A robot's arm can be leaned by hand: its plate turns against a carriage plate, and separate screws clamp the two. We need the pivot between them. Datum: the joint face.

- Arm plate: 12 mm thick, with a reamed 12 mm hole. The pivot must stay fixed in it.
- Carriage plate: 12 mm thick, with a reamed 12 mm hole in which the pivot turns. An M5 set screw can come in from the plate's edge at mid-thickness, 6 mm from the joint.
- A moving slide passes 24 mm behind the arm plate; nothing may stand out of the carriage plate's front.

While the clamps are loose the 11 kg arm hangs on the pivot alone and must not slip off forwards or backwards. In work it may see 500 N across its axis. The air is oily and warm. 300 a year.

Two fits on one axis call for a turned pin, with both diameters and the groove cut in one chucking. The half in the arm plate is 12.04 mm, a press fit. The half in the carriage is 11.95 mm and turns freely.

A 16 mm head, 2 mm thick, stops the pin at the arm plate's rear and keeps it from being pulled through. In the carriage half a groove 5.4 mm wide and 9 mm in diameter lies centred 6 mm from the joint. The M5 set screw stands in it with 0.2 mm at each side, so the arm can turn but not come off.

Strength is no issue: 500 N over the 112 mm² at the joint is under 5 MPa. I choose 303 stainless because it turns well and needs no plating on its fits. The end stops 0.1 mm short of the carriage's front.

The part in CadQuery (millimetres):

```python
"""Pivot pin."""

import cadquery as cq

SLIDE_T = 12
PIVOT_D = 12
PIVOT_HEAD = (16, 2)
PIVOT_NECK = 9
PIVOT_GROOVE = 5.4


def pair(span, middle=0):
    return middle - span / 2, middle + span / 2


def turned(*profile):
    """Revolves a profile of (diameter, z) about z."""
    return (
        cq.Workplane("XZ")
        .polyline([(d / 2, z) for d, z in profile])
        .close()
        .revolve(360, (0, 0, 0), (0, 1, 0))
    )


def make_pivot_pin():
    """Pressed into the tilt plate up to its head. A set screw in the carriage stands in its groove, and keeps the arm on while the clamp screws are loose."""
    tight, free, end = PIVOT_D + 0.04, PIVOT_D - 0.05, SLIDE_T - 0.1
    head, thick = PIVOT_HEAD
    near, far = pair(PIVOT_GROOVE, SLIDE_T / 2)
    return turned(
        (0, -SLIDE_T - thick), (head, -SLIDE_T - thick), (head, -SLIDE_T), (tight, -SLIDE_T), (tight, -0.5), (free, 0),
        (free, near), (PIVOT_NECK, near), (PIVOT_NECK, far), (free, far), (free, end - 0.5), (free - 1, end), (0, end),
    )


result = make_pivot_pin()
```
